In a dryer, a tie rod makes the upper of two air valves turn with the lower one. This pin joins the rod's upper end to the lever on the valve's shaft.

- Datum: the lever's outer face. The lever is 12 mm thick and has a 12.4 mm hole for the pin.
- Tie rod: ends in a lined eye, 12 mm bore and 16 mm wide. The eye's middle must run 14 mm from the datum.
- The eye turns through 90° on the pin at each changeover, without oil. It must not be squeezed endways, and must come off for service.
- The pin must not turn in the lever.
- Load: the cylinder's full push of 754 N, across the pin at the eye's middle, if the upper valve jams.
- Quantity: 25 a year.

All the pin's sections are round and on one axis, so it is turned from S235 bar, which also welds well to the lever.

From the lever outward:

- **Tail:** 12 mm across and 10 mm long, in the 12 mm thick lever. The 2 mm left at the back takes the weld that stops it turning.
- **Collar:** 18 mm across and 6 mm high. It puts the middle of the 16 mm eye at 6 + 8 = 14 mm.
- **Journal:** 11.95 mm in the 12 mm bore, and 16.2 mm long.
- **Stud:** M10, for a lock nut. The nut stops on the journal's shoulder, so the eye keeps 0.2 mm of end play however hard the nut is tightened. A 3 mm relief groove lets it reach that shoulder.

The tail has play in its hole, so it bends most at its weld: at most 754 × 24 ÷ 170 = 106 MPa, under half the yield strength.

CAD program (CadQuery, mm):

```python
"""Short crank pin."""

import cadquery as cq

LEVER_T = 12
PIN_D = 12
PIN_COLLAR = 6
EYE_W = 16
PIN_PLAY, PIN_COLLAR_D, PIN_TAIL, PIN_RELIEF = 0.05, 18, LEVER_T - 2, (7.7, 3)
STUD_D = 10
STUD_L = 14


def pin_shoulder(eyes):
    return PIN_COLLAR + eyes * EYE_W + 0.2


eyes = 1

shoulder = pin_shoulder(eyes)
pin = (
    cq.Workplane("XY", origin=(0, 0, -PIN_TAIL))
    .circle(PIN_D / 2)
    .extrude(PIN_TAIL)
    .faces(">Z").workplane()
    .circle(PIN_COLLAR_D / 2)
    .extrude(PIN_COLLAR)
    .faces(">Z").workplane()
    .circle((PIN_D - PIN_PLAY) / 2)
    .extrude(shoulder - PIN_COLLAR)
    .faces(">Z").edges().chamfer(0.3)
    .faces(">Z").workplane()
    .circle(PIN_RELIEF[0] / 2)
    .extrude(PIN_RELIEF[1])
    .faces(">Z").workplane()
    .circle(STUD_D / 2)
    .extrude(STUD_L - PIN_RELIEF[1])
    .faces(">Z").edges().chamfer(1)
)

result = pin
```
